In the side wall of an air cylinder 144.5 mm long, a rod reports when the piston reaches either end. Positions are from the cylinder's rear end. The rod slides 3.5 mm each way in a 5 mm bore that runs from 5.5 to 139 mm and is open to room air between 75 and 123 mm; both ends see up to 7 bar. A finger 2 mm thick must be fixed to each end, its seat at 2 and at 142.5 mm. A plastic pointer post stands on the rod at 82 mm and must not tip round it. A centring spring with its seats, 21 mm long around the rod and preloaded to 21 N, is centred at 104 mm, and the rod must carry along either end of it. 1,000 rods a year go into valves baked at 200 °C.

This is a long, thin part with many small threads, so I turn it from free-machining 303. It is 4.95 mm in diameter and 140.5 mm long, the distance between the finger seats.

Air on one end pushes with 0.7 × 19.6 = 14 N, less than the spring's 21 N, so pressure alone cannot shift the signal.

An O-ring groove lies 10 mm from each end, 1.4 mm wide with a 3.4 mm root. Over the full 3.5 mm of travel both rings stay in closed bore, at least 5 mm from the side openings.

Each end has an M2.5 hole, 6 mm deep, for a finger. Cross holes at 89.25 and 114.75 mm from the rod's rear end take two screws with 4.5 mm heads. The heads stand 21 mm apart, just embracing the spring and its seats, so either one carries its end along. A third cross hole, at 80 mm, lies in a flat 8 mm long, which keeps the post from tipping round the rod.

The part in OpenSCAD (millimetres):

```openscad
// Trip rod. A finger is screwed to each end, the pointer's post onto its flat.
// z = 0 is the rod's rear end, 2 mm in front of the cylinder's rear end.

$fn = 96;

BONNET_X = -250;
RUN = 0.05;
NECK_L = 22;
CAP_T = 12;
BARREL_L = 144.5;
OVAL_SEAT = 5.5;
CAP_X = BONNET_X - NECK_L - CAP_T;
BARREL_X = CAP_X - BARREL_L;
TRIP = 3;
TRIP_SPARE = 0.5;
TRIP_D = 5;
TRIP_SEAL = 10;
TRIP_END = OVAL_SEAT - TRIP - TRIP_SPARE;
TRIP_X = BARREL_X + TRIP_END;
TRIP_L = BARREL_L - 2 * TRIP_END;
SPRING_X = 8;
TRIP_SPRING_L = 18;
SPRING_SEAT_T = 1.5;
WINDOW_L = TRIP_SPRING_L + 2 * SPRING_SEAT_T;
STOP_HEAD_D = 4.5;  // two screw heads on the rod carry the spring's seats along
STOP_SCREWS = [for (s = [-1, 1]) SPRING_X + s * (WINDOW_L + STOP_HEAD_D) / 2];
COVER_X = -332.5;
POST_X = -14;
TRIP_FLAT = 2;
TRIP_FLAT_L = 8;
TRIP_HOLES = [for (x = concat([POST_X], STOP_SCREWS)) COVER_X - TRIP_X + x];
TRIP_GROOVES = [for (z = [TRIP_SEAL, TRIP_L - TRIP_SEAL]) [z, 1.4, 3.4]];
HOLE_R = 1.25;
HOLE_DEPTH = 6;
eps = 0.01;

// A half section, less its grooves, revolved about z.
module turned(outline, grooves = []) {
    rotate_extrude()
        difference() {
            polygon(outline);
            for (g = grooves)  // z, width, root diameter
                translate([g[2] / 2, g[0] - g[1] / 2])
                    square([g[2], g[1]]);
        }
}

module grooved_pin(d, z0, z1, grooves) {
    r = (d - RUN) / 2;
    turned([[0, z0], [r - 0.3, z0], [r, z0 + 0.3], [r, z1 - 0.3], [r - 0.3, z1], [0, z1]], grooves);
}

difference() {
    grooved_pin(TRIP_D, 0, TRIP_L, TRIP_GROOVES);

    // screw holes in the ends
    for (z = [-eps, TRIP_L - HOLE_DEPTH])
        translate([0, 0, z])
            cylinder(r = HOLE_R, h = HOLE_DEPTH + eps);

    // flat for the pointer's post
    translate([-TRIP_FLAT - TRIP_D, -TRIP_D / 2, TRIP_HOLES[0] - TRIP_FLAT_L / 2])
        cube([TRIP_D, TRIP_D, TRIP_FLAT_L]);

    // cross holes for the post and the stop screws
    for (z = TRIP_HOLES)
        translate([0, 0, z])
            rotate([0, 90, 0])
                cylinder(r = HOLE_R, h = 2 * TRIP_D, center = true);
}
```
